- Closes a 400 V rotary switch's contact block in front, and its detent housing behind.
- Datum: switch axis and the housing's rear face; x right, y up, depth rearward.
- Housing: two spigots 6.0 across, 3.0 long, at y ±15, for 2.9 mm tie screws from behind.
- Star wheel: a hub 8.8 across turns in this part; four sliders run on its front.
- Contact wafer: face at depth 4.7. Notches 4.4 deep span x 0 to 12.6 and -14.1 to -24, beyond y ±10.6. Tongues 3 high stand at x ±22.3 to 23.2, y ±5.6 to 8.6; flaps 3.8 high at x 23 to 24, beyond y ±8.5; ridges 2 high at x 16 to 24, y ±8.5 to 9.9. Also open to this part: tie screw slots right through, x -2.8 to 2.8, beyond y ±10; screwdriver channels 6.3 wide, through the outer edge behind the notches, at x 7.7 and -19; wire mouths 5.1 deep, x 15 to 23 and -11.7 to -3.7, beyond y ±13.8; side windows 6.8 deep, beyond x ±21.3, y -4 to 4, whose spring seats lie 1.6 below the face beyond x ±23.1.
- Four terminal pads, screws at x 19 and -7.7, y ±13.8, depth 10.2, tilted 30 degrees, outer end forward. A screwdriver pushes them forward.
- Arcs behind, dry air. 20,000 a year.

This plate has two working sides: a flat track for the sliders in front, and a fitted lid for live parts behind. It is moulded in PA6-GF30 V0, which insulates and resists the arc.

- **Plate:** 48 x 45 x 4.7 mm. Pockets from behind leave a 2 mm front wall, so the track stays unbroken and no large lump shrinks.
- **Hub bore:** 9.0 mm, for 0.1 mm of play all round, with a ring of material left about it.
- **Spigot sockets:** 6.2 mm across and 3.1 deep, so the faces meet before the spigots bottom.
- **Ramps:** four 30 degree ramps reach behind the plate and back the outer ends of the pads. They keep the screwdriver from bending the pads forward.
- **Hoods:** blocks 4.3 mm deep fill the wafer's notches. The seam beside the terminals then runs round a step, which lengthens the path over the surface.
- **Edge cuts:** these take the tongues and flaps.

CAD program (FreeCAD, mm):

```python
"""Front cover. z runs forward from the housing's rear face, so depth is -z."""

import math

import FreeCAD as App
import Part
from FreeCAD import Vector

DRAFT = 0.5
PLAY, RUN = 0.1, 0.15  # play on each side of what sits, and of what runs
WALL, SKIN = 2, 0.8
HALF_W, HALF_H = 24, 22.5
FRONT = 4.7
PITCH = 8.3
ROOM = 6.8  # depth of a wafer's chambers
SLOT_X = 2.8
TERMINAL_X = INNER, OUTER = -7.7, 19
MOUTH_X = 4
MOUTH_RELIEF = 1.1
HOOD_X, HOOD_Y, HOOD = ((INNER - MOUTH_X - SKIN, -SLOT_X), (OUTER - MOUTH_X - SKIN, HALF_W)), 10.7, 4.3  # spans of the wafer's own hoods, over its screws; this part's blank ones stand opposite in x
FLAP_X, FLAP, BARRIER = OUTER + MOUTH_X, 3.8, 2  # the wall beside the outer terminals laps over both seams, for 6.3 of creepage
CHANNEL_D = 6.3  # way of the screwdriver
WINDOW_Y, LIP_X, LIP = 4, 23.2, 1.5
NOTCH_X = 22.2
NOTCH_Y = (5.5, 8.7)
CHAMBER_X = 21.3
CHAMBER_Y = 7.6
POCKET_Y = (9.9, 16.8)
RAMP_Y = 15.3
TIE_Y = 15
CLEAR_D = 3.2
BOSS = 3.2
STRIP = 1.2
PAD_Y = 13.8
PAD_Z = -5.5
PAD_TILT = 30
PAD_TOE = 3.2
PAD_END = 3.8
M3 = 3
CONTACT_X = 11
STAR_BORE = 9
SPIGOT_D, SPIGOT = 6, 3
PAD = App.Placement(
    Vector(0, PAD_Y, PAD_Z),
    App.Rotation(Vector(1, 0, 0), PAD_TILT) * App.Rotation(Vector(0, 1, 0), 180),
)  # a terminal's clamping face, z along its screw


def taper(height):
    """How far a drafted wall leans in over a height."""
    return height * math.tan(math.radians(DRAFT))


def boss(z0, z1, x0, x1, y0, y1):
    """A block from z0 to z1, narrowing by the draft angle."""
    h = abs(z1 - z0)
    a, b, t = abs(x1 - x0) / 2, abs(y1 - y0) / 2, taper(h)
    block = Part.makeWedge(-a, 0, -b, t - b, t - a, a, h, b, b - t, a - t)
    # a wedge narrows along y
    block.rotate(Vector(0, 0, 0), Vector(1, 0, 0), 90 if z1 > z0 else -90)
    block.translate(Vector((x0 + x1) / 2, (y0 + y1) / 2, z0))
    return block


def pair(z0, z1, x0, x1, y0, y1):
    """A drafted block and its twin below the axis."""
    return [boss(z0, z1, x0, x1, side * y0, side * y1) for side in (1, -1)]


def four(z0, z1, x0, x1, y0, y1):
    """A drafted block in each quadrant."""
    return pair(z0, z1, x0, x1, y0, y1) + pair(z0, z1, -x0, -x1, y0, y1)


def slanted(x0, x1, y0, y1, depth, profile):
    """A drafted block, cut to a side profile that is drawn on the terminal's pad, and its twin below the axis."""
    points = [PAD.multVec(Vector(0, y, z)) for y, z in profile]
    side = Part.Face(Part.makePolygon(points + points[:1]))
    side.translate(Vector(-HALF_W, 0, 0))
    block = boss(0, -depth, x0, x1, y0, y1).common(side.extrude(Vector(2 * HALF_W, 0, 0)))
    return [block, block.mirror(Vector(0, 0, 0), Vector(0, 1, 0))]


def back(cover, z, notch, side):
    """What meets the wafer behind: room for its tongues and flaps, lips over its windows, and a ramp in each wire mouth."""
    cover = cover.cut(four(*notch, NOTCH_X, HALF_W + 1, *NOTCH_Y))
    cover = cover.cut(pair(z, z + FLAP + 2 * PLAY, side * (FLAP_X - PLAY), side * (HALF_W + 1), NOTCH_Y[1] - 3 * PLAY, HALF_H + 1))
    cover = cover.cut(pair(z, z + BARRIER + PLAY, side * (OUTER - M3 - PLAY), side * (HALF_W + 1), NOTCH_Y[1] - 3 * PLAY, POCKET_Y[0] + PLAY))
    added = [boss(z, z - LIP, s * LIP_X, s * (HALF_W - PLAY), PLAY - WINDOW_Y, WINDOW_Y - PLAY) for s in (1, -1)]
    toe, behind = PAD_TOE + PLAY, -STRIP - PLAY
    ramp = [(0, behind), (toe, behind), (toe, 0), (HALF_H, 0), (0, -PITCH)]
    for x in TERMINAL_X:  # the ramp holds the pad down, shuts the room behind it and leads the wire onto it
        for block in slanted(-PAD_END, PAD_END, RAMP_Y, HALF_H - WALL, ROOM, ramp):
            added.append(block.translated(Vector(side * x, 0, z)))
    return cover.multiFuse(added).removeSplitter()


cover = boss(-FRONT, 0, -HALF_W, HALF_W, -HALF_H, HALF_H)
cover = cover.makeChamfer(0.3, [e for e in cover.Edges if e.CenterOfMass.z > -0.01])

hoods = []  # blank hoods fill the first wafer's notches
for x0, x1 in HOOD_X:
    hoods += pair(-FRONT, -FRONT - HOOD, -x0 - PLAY, -x1, HOOD_Y, HALF_H)
cover = cover.multiFuse(hoods).removeSplitter()

lips = []
for x in TERMINAL_X:
    lips += pair(-FRONT, -FRONT - HOOD - LIP, -x - CHANNEL_D / 2 + PLAY, -x + CHANNEL_D / 2 - PLAY, HALF_H - 1.5, HALF_H)
cover = cover.multiFuse(lips).removeSplitter()

cover = back(cover, -FRONT, (0, -FRONT), 1)

# plugs round the tie screws cover the seam beside the terminals
plugs = pair(-FRONT, -FRONT - HOOD, RUN - SLOT_X, BOSS, HOOD_Y, TIE_Y + SLOT_X)
cover = cover.multiFuse(plugs).removeSplitter()

# coring, between ribs that hold terminals and followers down
z0, z1 = -FRONT - HOOD, -WALL
star_wall = Part.makeCone(STAR_BORE / 2 + WALL, STAR_BORE / 2 + WALL + taper(z1 - z0), z1 - z0, Vector(0, 0, z0))
coring = [block.cut(star_wall) for block in four(z0, z1, 1, CONTACT_X - 1, 1, CHAMBER_Y)]
coring += four(z0, z1, CONTACT_X + 1, CHAMBER_X - 1, 1, CHAMBER_Y)
coring += four(z0, z1, -HOOD_X[0][0] + PLAY, HOOD_X[1][0] - PLAY, RAMP_Y, HALF_H - WALL)
for x in TERMINAL_X:
    coring += pair(z0, z1, -x - 2.8, -x + 2.8, HOOD_Y + 1, HALF_H - WALL)
    coring += pair(z0, z1, x - 2.8, x + 2.8, HOOD_Y + 2 * PLAY, RAMP_Y - 2 * PLAY)
    coring += pair(z0, z1, x - 0.5, x + 0.5, RAMP_Y + WALL, HALF_H - WALL + 2 * PLAY)
cover = cover.cut(coring)

mouths = []
for x in TERMINAL_X:
    mouths += pair(-FRONT, MOUTH_RELIEF - FRONT, x - MOUTH_X, x + MOUTH_X, HALF_H - WALL, HALF_H + 1)
cover = cover.cut(mouths)

depth = SPIGOT + PLAY
radius = SPIGOT_D / 2 + PLAY
holes = [Part.makeCylinder(STAR_BORE / 2, 2 * HALF_H, Vector(0, 0, -HALF_H))]
for y in (TIE_Y, -TIE_Y):
    cover = cover.cut(Part.makeCone(radius, radius - taper(depth), depth, Vector(0, y, 0), Vector(0, 0, -1)))
    holes.append(Part.makeCylinder(CLEAR_D / 2, 2 * HALF_H, Vector(0, y, -HALF_H)))
cover = cover.cut(holes)

result = cover.removeSplitter()
Part.show(result)
```
